Wires that pass through the middle of a robot's joints have to be tied down on each side, or their twist creeps along the arm. This bracket is what they are tied to.

- It is screwed flat onto two M2.5 pillars, 5 mm across flats and 20 mm apart. Take the midpoint between them as the origin.
- The joint's axis is at least 21 mm from the line through the pillars. The bundle, 3 to 8 mm thick, is tied 6.6 mm from that line, toward the axis, and runs square to it.
- A narrow cable tie must go round the bracket and must not slip off its end.
- The wires flex for years; sharp edges would cut them. Where the bundle is tied, it has cloth tape round it.
- Ten go into each robot, 30,000 a year, so it should be one piece with no forming by hand.

At 30,000 a year a stamping die pays, so this is a flat blank from 1.5 mm galvanised sheet, cut in one stroke and then tumbled to take off the burrs. Tumbling only blunts the edges; the tape round the bundle keeps the wires off them.

It is a T. The crossbar, 7.4 mm wide with round ends, lies on the two pillars. Its 2.7 mm holes leave 2.35 mm of metal at each side, and the bar is wider than the 4.5 mm screw heads.

From its middle a 5 mm wide finger points toward the joint's axis, along the bundle. It has 5.8 mm between bar and head, centred on the tying point at 6.6 mm; the radii in the corners leave 4.2 mm of that straight, enough for a tie 2.5 mm wide. A head 9 mm wide at its tip stops the tie from sliding off. The tip is 12.5 mm from the pillar line and stays more than 8 mm short of the axis. The finger's corners have 0.8 mm radii, which also spare the die.

The model, in CadQuery:

```python
"""Cable bracket."""

import cadquery as cq

CLEAR = {2: 2.2, 2.5: 2.7, 3: 3.4, 4: 4.5, 5: 5.5, 6: 6.6, 8: 9, 10: 11}
PILLAR_M = 2.5
BRACKET_T, BRACKET_ARM, BRACKET_ARM_W, BRACKET_FINGER, BRACKET_W = 1.5, 10, 7.4, 11, 5

# the tie goes round this finger
finger = (
    cq.Workplane("XY")
    .center(-BRACKET_FINGER / 2, 0)
    .rect(BRACKET_FINGER, BRACKET_W)
    .extrude(BRACKET_T)
)
finger_end = (
    cq.Workplane("XY")
    .center(-BRACKET_FINGER, 0)
    .rect(3, BRACKET_W + 4)
    .extrude(BRACKET_T)
)

bracket = (
    cq.Workplane("XY")
    .slot2D(2 * BRACKET_ARM + BRACKET_ARM_W, BRACKET_ARM_W, 90)
    .extrude(BRACKET_T)
    .union(finger)
    .union(finger_end)
    .edges("|Z")
    .filter(lambda e: abs(e.Center().y) < BRACKET_W)
    .fillet(0.8)
    .faces(">Z")
    .workplane(origin=(0, 0, BRACKET_T))
    .pushPoints([(0, -BRACKET_ARM), (0, BRACKET_ARM)])
    .hole(CLEAR[PILLAR_M])
)

result = bracket
```
